- Turns a micro servo's rotation into the pull of a link on a model vehicle.
- Datum: the tip of the output shaft, z = 0, outwards positive.
- Shaft: 21-tooth spline, 4.8 mm, with a 0.45 mm chamfer at the tip. The case's top is at z -2.7, and the horn must clear it.
- A 2 x 4 mm tapping screw goes into the shaft's end.
- Link: on an M1.4 ball stud, ball centre 1.8 mm off the horn's face. It must swing freely through 90 degrees each way.
- The shaft gives 50 N mm for good and 150 N mm at stall. The horn must hold 1 kg on the link and move it at least 8 mm.
- Outdoors, -10 to 50 °C.
- One per servo: 200,000 a year.

Holding 1 kg with 50 N mm limits the lever to 5.1 mm, and 8 mm of stroke needs 4 mm. I put the stud at 4.5 mm, where it pulls 33 N at stall.

The link runs over the flat outer face, and the hub points to the servo, out of the link's way. The disc is 12.2 mm across and 1.0 mm thick. An arm 1.8 mm thick backs the stud's 1.1 mm pilot hole.

The hub is 7.2 mm across, which leaves 1.2 mm round the spline. The socket is 2.4 mm deep, so the hub clears the case by 0.3 mm. About 1.6 mm of spline engages fully. At stall its teeth see 62 N on some 6.7 mm², or 9 MPa, which plain PA6 carries. It also gives enough for a 0.04 mm press on the spline, so the horn has no play there. A recess 1.6 mm deep takes the whole of the screw's head and leaves 1.1 mm under it.

The recess is that deep to keep the head out of the link's way. A pan head of this size is up to 1.6 mm high, so in a recess of 0.5 mm it stands 1.1 mm proud, only 0.7 mm below the ball's centre. A ball link some 2.5 mm thick reaches 1.25 mm below that centre, and toward one end of the swing, where it crosses the shaft's axis, it strikes such a head. Over the sunk head it passes with 0.55 mm to spare. The hub is 5.1 mm high to make room for the recess, the 1.1 mm under the head and the socket, which puts the ball's centre 4.5 mm beyond the shaft's tip.

CAD program (CadQuery, mm):

```python
"""Horn. It lies on its outer face, with the splined socket up. The link runs over that face on a ball stud, clear of the hub at every angle."""

from math import cos, pi, radians, sin, tan
import cadquery as cq

EDGE_R = 0.3
DRAFT = 0.6
HORN_PRESS = 0.04
SHAFT_D = 4.8
SPLINE_TEETH, SPLINE_DEPTH = 21, 0.2
HORN_D, HORN_T, HUB_D, HUB_H, ARM_W, ARM_H = 12.2, 1.0, 7.2, 5.1, 3.4, 1.8
HORN_SOCKET, HORN_SCREW_HOLE, HORN_RECESS_D, HORN_RECESS_H = 2.4, 2.2, 4.6, 1.6  # the recess sinks the screw's head clear of the link
LINK_R = 4.5
LINK_HOLE = 1.1


def level(z):
    return cq.Workplane("XY", origin=(0, 0, z))


def polar(r, angle):
    return r * cos(angle), r * sin(angle)


def spline(d):
    step = 2 * pi / SPLINE_TEETH
    form = [(0, -0.2), (0, 0.2), (SPLINE_DEPTH, 0.42), (SPLINE_DEPTH, 0.58)]
    return [polar(d / 2 - sunk, (k + at) * step) for k in range(SPLINE_TEETH) for sunk, at in form]


def lean(depth):
    return abs(depth) * tan(radians(DRAFT))


hub = cq.Workplane(obj=cq.Solid.makeCone(HUB_D / 2, HUB_D / 2 - lean(HUB_H), HUB_H))
arm = (
    level(0)
    .circle(HORN_D / 2)
    .extrude(ARM_H)
    .intersect(level(0).box(HORN_D, ARM_W, ARM_H, centered=(False, True, False)))
)
socket = level(HUB_H).polyline(spline(SHAFT_D - HORN_PRESS)).close().extrude(-HORN_SOCKET)
lead_in = cq.Workplane(
    obj=cq.Solid.makeCone(SHAFT_D / 2 - 0.2, SHAFT_D / 2 + 0.15, 0.35, pnt=cq.Vector(0, 0, HUB_H - 0.35))
)

horn = (
    level(0)
    .circle(HORN_D / 2)
    .extrude(HORN_T)
    .union(hub)
    .edges("%CIRCLE and (not <Z)")
    .fillet(EDGE_R)
    .union(arm)
    .cut(socket)
    .cut(lead_in)
    .cut(level(0).circle(HORN_SCREW_HOLE / 2).extrude(HUB_H))
    .cut(level(0).circle(HORN_RECESS_D / 2).extrude(HORN_RECESS_H))
    .cut(level(0).center(LINK_R, 0).circle(LINK_HOLE / 2).extrude(ARM_H))
)

result = horn
```
